- Splits a beam of starlight by colour between two light detectors in a space telescope.
- Datum: point on the mounting platform below the place where the beam is split. The beam comes in along y, 42 above the platform.
- One colour goes straight on, the other turns 90° toward +x. Each beam needs a clear 28.
- Colour plate: glass, 40 × 36 × 4, upright at 45°, centred on the beam.
- Detectors: cylinders 40 across and 150 long, 300 g each, carried by this part alone. Their front faces are 20 from the datum.
- Two are needed a year, one at each end of the platform. At the other end the beam comes from the opposite side, but the second detector still points to +x.
- The platform is 8 thick. Its two 4.5 holes for M4x16 screws lie 20 either side of the datum along x.
- Stray reflections must be kept down. 20 g at launch.

Plate and detectors have to keep their places relative to each other, so one solid block holds all three. It is milled from 6061-T6, 60 × 60 and 66 high, and anodised black against reflections.

A 36 mm square pocket, 42 deep, is open at the top. The glass plate drops in across its diagonal and stands on the floor at 24, which centres its 36 mm height on the beam. The diagonal is 46 mm between the rounded corners, so a plate 44 mm long has 0.6 mm to spare at either end and could turn 4° either way. A jig therefore sets it at 45° while it is bonded to the floor with epoxy.

The detectors are bonded in 40.1 mm seats, 10 deep, with 34 mm ports behind them. At 20 g each pulls with 59 N.

The ports are wider than the clear 28 mm that the beams need. The plate's front face lies 2 mm before its middle, so the turned beam leaves 2 × √2 = 2.83 mm off its port's axis, and would lose that much at one edge of a 28 mm port. It needs 28 + 2 × 2.83 = 33.7 mm. The glass also shifts the straight beam by about 1.3 mm, which a 34 mm port clears too.

The plate has to be 44 mm long, and this is asked of its designer. One of 40 mm ends 1.3 mm short of the incoming beam's edge, which both beams would lose; one of 44 mm reaches 0.1 mm past it. The model below does not include the plate.

There are seats on three sides, although one block uses only two. The third makes the block symmetrical along y, so the same part serves both ends of the platform and the spare seat simply lets the beam in. Two M4 threads in the base take screws from below.

The model, in build123d:

```python
"""Splitter block."""

import math
from functools import cache
from build123d import *

def both(*values):
    return [sign * v for v in values for sign in (-1, 1)]


def grid(xs, ys):
    return [(x, y) for x in xs for y in ys]


PITCH = {2.5: 0.45, 3: 0.5, 4: 0.7, 5: 0.8, 6: 1, 8: 1.25}
BOND = 0.1
LOW_BEAM = 42
SPLITTER = 60
PMT = (40, 150)
PMT_SEAT = 10
CUT = Mode.SUBTRACT
UP = (Align.CENTER, Align.CENTER, Align.MIN)
ACROSS_Y = Plane.ZX  # its points are (z, x), and it looks along +Y
ACROSS_X = Plane.YZ  # its points are (y, z), and it looks along +X


def block(xs, ys, zs, mode=Mode.ADD):
    with Locations((min(xs), min(ys), min(zs))):
        Box(*(max(v) - min(v) for v in (xs, ys, zs)), align=Align.MIN, mode=mode)


def rods(d, z0, z1, points=((0, 0),), plane=Plane.XY, mode=Mode.ADD):
    with Locations(*(plane.location * Pos(x, y, min(z0, z1)) for x, y in points)):
        Cylinder(d / 2, abs(z1 - z0), align=UP, mode=mode)


def holes(d, z0, z1, points=((0, 0),), plane=Plane.XY):
    rods(d, z0, z1, points, plane, CUT)


def tapped(d, face, floor, points=((0, 0),), plane=Plane.XY):
    """Blind threads, drilled three pitches deeper."""
    holes(d, face, floor, points, plane)
    holes(d - PITCH[d], floor, floor + math.copysign(3 * PITCH[d], floor - face), points, plane)


SPLITTER_FEET = both(20)


@cache
def make_splitter_block():
    """The beam comes in along y; the dichroic plate passes one colour on and turns the other toward x."""
    a = SPLITTER / 2
    with BuildPart() as part:
        block(both(a), both(a), (0, LOW_BEAM + 24))
        with BuildSketch(Plane.XY.offset(LOW_BEAM + 24)):
            RectangleRounded(SPLITTER - 2 * PMT_SEAT - 4, SPLITTER - 2 * PMT_SEAT - 4, 6)
        extrude(amount=-42, mode=CUT)
        holes(34, -a, a, [(LOW_BEAM, 0)], ACROSS_Y)  # a clear 28, and room for the 1.3 by which the glass shifts the straight beam
        holes(34, 0, a, [(0, LOW_BEAM)], ACROSS_X)  # a clear 28, and room for the 2.8 by which the plate's front face sets the turned beam off
        holes(PMT[0] + BOND, a - PMT_SEAT, a, [(LOW_BEAM, 0)], ACROSS_Y)
        holes(PMT[0] + BOND, -a, PMT_SEAT - a, [(LOW_BEAM, 0)], ACROSS_Y)
        holes(PMT[0] + BOND, a - PMT_SEAT, a, [(0, LOW_BEAM)], ACROSS_X)
        tapped(4, 0, 10, grid(SPLITTER_FEET, (0,)))
    return part.part


result = make_splitter_block()
```
